The pushrod that steers a drone's elevon pulls on this small lever under the wing. The rod's clevis has a 2.3 mm gap and a 2 mm pin, which must lie directly below the hinge line, 25.4 mm down, so that the travel is equal both ways. The lever's root is glued into a slot in the foam elevon: 2.2 mm wide, straight from 14 to 34 mm behind the hinge line with a round end of 1.1 mm radius beyond each, closed 4 mm below the hinge and open at the underside, which is about 12 mm down at the front of the slot and 7 mm at the rear. The elevon swings 20° each way, and the rod pulls or pushes with up to 30 N. Each aircraft has two, so 240 a year.

Foam is the weak partner, so the root uses the whole 20 mm of the slot's straight part, and both faces are glued. That gives roughly 220 mm² of bond, on which a 30 N pull alone puts 30 / 220 = 0.14 MPa. But the pull acts about 18 mm below the middle of the bond and twists the root with 30 × 18 = 540 N mm, which raises the shear at the root's ends to about 0.8 MPa. Light EPS or EPP doesn't stand that, so the elevon needs a denser, stronger foam; the foam around the root still has to be tested, with 30 N at the eye.

Phenolic laminate 2 mm thick fits slot and clevis with 0.2 to 0.3 mm to spare, glues well and doesn't corrode. The pin bears 30 / (2 × 2) = 7.5 MPa on it.

From the root the lever reaches forward and down to an eye of 3.6 mm radius under the hinge line, with a 2.2 mm hole. It tapers from the long root to the eye, so its widest part is where the bending is greatest. It is a flat profile cut from sheet, the same for left and right.

The model, in build123d:

```python
"""The lever, lying flat: x runs aft from the hinge line, y up, and z through its thickness."""

from build123d import *

WEB_PLY = 2
SERVO_Z = -6.4
SERVO_ARM = 19
HORN_X, HORN_DEEP = (14, 34), 4
ROD_Z = SERVO_Z - SERVO_ARM

with BuildPart() as horn:
    with BuildSketch():
        Polygon((HORN_X[0], -HORN_DEEP - 0.1), (HORN_X[0], -15), (-2.2, ROD_Z + 2.7), (1.7, ROD_Z - 3), (HORN_X[1], -11), (HORN_X[1], -HORN_DEEP - 0.1), align=None)
        with Locations((0, ROD_Z)):
            Circle(3.6)
            Circle(1.1, mode=Mode.SUBTRACT)
    extrude(amount=WEB_PLY)

result = horn.part
```
